- This is the core of a horizontal mixing auger: it carries the flights and passes the torque along.
- Datum: mid-length. The hopper's end walls are 1490 mm away on either side, and the tube is lowered in between them.
- A turned hub is welded into each end and will be made to suit the bore. The auger's bearings are about 3150 mm apart.
- Flights of 470 mm outside diameter and 219.3 mm bore are welded along it. They carry knives that pass the trough at about 10 mm.
- Torque is up to 7000 N m in a jam, with 47 kN of thrust. The finished auger weighs about 270 kg and turns at 20 rpm.
- The feed is long hay, straw and baler twine, damp and abrasive.
- 24 a year.

Stock pipe will do, sawn to length and straight within 2 mm. I take 219 × 6.35 mm in S355, 2970 mm long, which leaves 5 mm at each end wall.

Strength does not set the diameter. In a jam the torsion is 7 000 000 / 438 000 = 16 N/mm², and the thrust adds 11. Bending counts for more. If a flight's edge is caught at mid-length, the torque pushes the tube sideways with 7 000 000 / 235 = 30 000 N, and the bending is 30 000 × 3150 / 4 / 219 000 = 108 N/mm². Together that makes about 122, a third of the steel's yield. Two other things set the diameter. The tube's girth is 688 mm, so a shorter stalk cannot wrap right round and tie itself on. The tube is also stiff: under 270 kg it sags about 0.2 mm, small against the knives' 10 mm. The flights still have a depth of 125 mm to move the feed.

The wall is thick enough to take the welds of flights and hubs. The ends are cut square and left plain. Since the hubs are turned to the bore, the pipe's own tolerance does no harm there. On the outside it does. The diameter may be 1% over, or 2.2 mm, and the flights' bore of 219.3 mm would then not go on, so the pipe is measured first and the flights are cut to suit it. Stock pipe may also be bowed by 0.2% of its length. That is 6 mm here, over half of the knives' 10 mm, so the pipe must be picked or pressed straight within 2 mm before the flights are welded on. The tube is painted once the auger is welded.

CAD program (OpenSCAD, mm):

```openscad
// Auger tube.

$fn = 256;

HOPPER_L = 3000;
END_T = 10;
MIDDLE = HOPPER_L / 2;
TUBE_D = 219;
TUBE_WALL = 6.35;
TUBE_GAP = 5;
TUBE_Y = END_T + TUBE_GAP;

module disc(diameter, bore) {
    difference() {
        circle(d = diameter);
        circle(d = bore);
    }
}

linear_extrude(height = 2 * (MIDDLE - TUBE_Y), center = true)
    disc(TUBE_D, TUBE_D - 2 * TUBE_WALL);
```
